- Side wall of the box-shaped carriages that climb a lift's masts. One piece must serve six places, left and right.
- Datum: middle of the lower edge; y across, z up.
- Top and bottom end plates, 15 thick and 296 long, lie flush with its edges at z = 0 and 324. Their edges are tapped M8 at y = −126, 0 and 126, half way through the plate.
- Two tie rods, tapped M8: y = ±100, z = 233.
- Conveyor deck or cable bracket: two M12 bolts from outside at y = ±72, z = 182, clamped with 35 kN each.
- Ledge under the deck's bracket, welded on outside in two of the six places: 260 long, 25 deep, 20 high, its top at z = 129.
- Switch cam: two M8 bolts from outside at y = −120, z = 63 and 103.
- The deck and its wet linen hang about 1.2 kN on one side.
- 720 a year, in damp air.

The deck, the cable bracket and the switch cam bolt on from outside, so the plate itself carries the threads: two M12 and four M8. At 10 mm thick it gives M12 5.7 turns. The end plates and ties have their own threads, so their eight holes are 9 mm clearance.

Friction alone can hold the deck: 2 × 35 kN × 0.15 = 10.5 kN against 1.2 kN. For that the face under the deck's bracket stays free of paint.

The outline is a plain 296 × 324 rectangle, which closes the box flush with its end plates. All holes are mirrored about the middle, so the same plate fits either hand and either side. It is S235, laser-cut, drilled and tapped, then painted against the damp with its threads and the face under the deck's bracket masked. The two plates that carry the deck get their ledge welded on before the paint.

The part in build123d (millimetres):

```python
"""Carriage side. X is the brief's y, across, and Y is its z, up; Z runs through the thickness, from the inner face out."""

from build123d import *

CAR_D = 296
CAR_H = 324
SIDE_T = 10
END_T = 15
EDGE_BOLT_Y = (-126, 0, 126)
CAR_TIE_Y = 100
CAR_TIE_Z = 233
HANG_BOLT_Y = 72
HANG_BOLT_Z = 182
CAM_BOLT_Y = 120
CAM_BOLT_Z = (63, 103)
CLEAR = {4: 4.5, 5: 5.5, 6: 6.6, 8: 9, 10: 11, 12: 13.5, 14: 15.5, 16: 17.5}
Z = Vector(0, 0, 1)
CUT = Mode.SUBTRACT
BOTH = (-1, 1)


def holes(d, points, way=Z, start=-1, length=40):
    """Holes along way; a point gives the two other coordinates, in the order x, y, z."""
    k = [abs(v) for v in way].index(1)
    add([Solid.make_cylinder(d / 2, length, Plane(origin=(*p[:k], start, *p[k:]), z_dir=way)) for p in points], mode=CUT)


def slab(w, h, r, z0, z1, at=(0, 0), mode=Mode.ADD, plane=Plane.XY):
    """A rectangle with rounded corners, from z0 to z1."""
    with BuildSketch(plane.offset(z0)) as outline:
        with Locations(at):
            RectangleRounded(w, h, r) if r else Rectangle(w, h)
    extrude(outline.sketch, amount=z1 - z0, mode=mode)


EDGE_BOLTS = [(y, z) for y in EDGE_BOLT_Y for z in (END_T / 2, CAR_H - END_T / 2)]
CAR_TIES = [(k * CAR_TIE_Y, CAR_TIE_Z) for k in BOTH]

with BuildPart() as part:
    slab(CAR_D, CAR_H, 2, 0, SIDE_T, at=(0, CAR_H / 2))
    holes(CLEAR[8], EDGE_BOLTS + CAR_TIES)
    holes(12, [(k * HANG_BOLT_Y, HANG_BOLT_Z) for k in BOTH])
    holes(8, [(k * CAM_BOLT_Y, z) for k in BOTH for z in CAM_BOLT_Z])

result = part.part
```
